Job: earth a plug-in fan module to the four metal walls of its bay, so that no gap wider than 6 mm leaks radio noise round it.

Take the air's axis and the fan-side face of your part as datum. The bay's walls lie 20.4 mm from the axis. Your part is clamped between two flat faces by four M3 screws at ±16, ±16 mm, and two 1.4 mm pegs at ±18, -12.6 pass through it. Keep a 36 mm circle clear for the air. Ahead of the clamped face runs a plastic duct, 39.1 mm square there and slightly wider further on. You may use the space between duct and walls for 10 mm forward, no more, because moving levers follow.

The module slides in fan first and is pulled out again many times, so nothing may catch on the bay's edge. Expect dry air up to 60 °C. We build 100,000 modules a year with one of these in each.

Contact that survives sliding calls for springy metal: 301 stainless strip, 0.1 mm thick, pierced and blanked in a progressive die and then formed on a multi-slide.

A flat frame, 38.8 mm square with a 37.4 mm window, is clamped under the screws. Each side carries four fingers, 8.2 mm wide with 2 mm between them. They bend forward along the duct, rise to a ridge and fall away again, so both the way in and the way out meet a ramp.

The ridge stands 20.73 mm from the axis, and the wall presses it in by 0.33. As a cantilever 4.1 mm long that gives about 2 N and 1.5 x 190,000 x 0.1 x 0.33 / 4.1² = 560 MPa, which spring-hard 301 bears. The tip then lands on the duct and stiffens the finger; I estimate 4 N, to be tested. The fingers end 9.2 mm ahead, short of the levers. The inside bend radius is 0.6 mm, six times the thickness.

The model, in FreeCAD:

```python
"""EMI spring."""

import math

import FreeCAD as App
import Part
from FreeCAD import Vector

HOLES = 32
SCREW_HOLE = 3.4
PEGS = [(-18, -12.6), (18, -12.6)]
PEG_HOLE = 1.55
EMI_T, EMI_FLAT, EMI_BEND_R = 0.1, 19.4, 0.6
EMI_WINDOW = 37.4
FINGERS, FINGER_W, FINGER_PITCH, FINGER_R, FINGER_FOOT = 4, 8.2, 10.2, 2.5, 0.4
FINGER_RISE, FINGER_FALL = (81, 4), (18, 4.5)  # bend and straight length; the bay's wall presses each ridge in by 0.3, with 4 N
CORNERS = [(y * HOLES / 2, z * HOLES / 2) for y in (-1, 1) for z in (-1, 1)]


def bend_point(centre, radius, angle, along=0):
    """The point (x, z) where a bend has turned by angle, and then straight on by along."""
    a = math.radians(angle)
    return Vector(
        centre.x + radius * math.sin(a) + along * math.cos(a),
        centre.y,
        centre.z - radius * math.cos(a) + along * math.sin(a),
    )


(rise, root), (fall, blade) = FINGER_RISE, FINGER_FALL
inner, outer = EMI_BEND_R, EMI_BEND_R + EMI_T
radius = EMI_BEND_R + EMI_T / 2
heel = Vector(EMI_FLAT, -EMI_FLAT, outer)  # centres of the two bends
ridge = bend_point(heel, 0, rise, root)
lean = rise + fall

outside = [
    bend_point(heel, outer, 0),
    bend_point(heel, outer, rise),
    bend_point(ridge, outer, rise),
    bend_point(ridge, outer, lean),
    bend_point(ridge, outer, lean, blade),
]
inside = [
    bend_point(ridge, inner, lean, blade),
    bend_point(ridge, inner, lean),
    bend_point(ridge, inner, rise),
    bend_point(heel, inner, rise),
    bend_point(heel, inner, 0),
]
profile = [
    Part.Arc(outside[0], bend_point(heel, outer, rise / 2), outside[1]),
    Part.LineSegment(outside[1], outside[2]),
    Part.Arc(outside[2], bend_point(ridge, outer, rise + fall / 2), outside[3]),
    Part.LineSegment(outside[3], outside[4]),
    Part.LineSegment(outside[4], inside[0]),
    Part.LineSegment(inside[0], inside[1]),
    Part.Arc(inside[1], bend_point(ridge, inner, rise + fall / 2), inside[2]),
    Part.LineSegment(inside[2], inside[3]),
    Part.Arc(inside[3], bend_point(heel, inner, rise / 2), inside[4]),
    Part.LineSegment(inside[4], outside[0]),
]
wire = Part.Wire([curve.toShape() for curve in profile])
strip = Part.Face(wire).extrude(Vector(0, 2 * EMI_FLAT, 0))

end = bend_point(ridge, radius, lean, blade).z
foot = bend_point(heel, radius, rise).z + FINGER_FOOT
fingers = []
for i in range(FINGERS):
    y = (i - (FINGERS - 1) / 2) * FINGER_PITCH
    finger = Part.makeBox(6, FINGER_W, end, Vector(EMI_FLAT - 3, y - FINGER_W / 2, 0))
    tips = [
        e for e in finger.Edges
        if e.BoundBox.ZMin > end - 0.01 and e.BoundBox.YLength < 0.01
    ]
    fingers.append(finger.makeFillet(FINGER_R, tips))
band = Part.makeBox(6, 2 * EMI_FLAT, 2 * foot, Vector(EMI_FLAT - 3, -EMI_FLAT, -foot))
comb = strip.common(band.multiFuse(fingers).removeSplitter())

plate = Part.makeBox(2 * EMI_FLAT, 2 * EMI_FLAT, EMI_T, Vector(-EMI_FLAT, -EMI_FLAT, 0))
holes = [(0, 0, EMI_WINDOW / 2)]
holes += [(x, y, SCREW_HOLE / 2) for x, y in CORNERS]
holes += [(x, y, (PEG_HOLE + 0.05) / 2) for x, y in PEGS]
for x, y, r in holes:
    plate = plate.cut(Part.makeCylinder(r, EMI_T + 2, Vector(x, y, -1)))

combs = [comb.rotated(Vector(0, 0, 0), Vector(0, 0, 1), angle) for angle in (0, 90, 180, 270)]

result = plate.multiFuse(combs).removeSplitter()
Part.show(result)
```
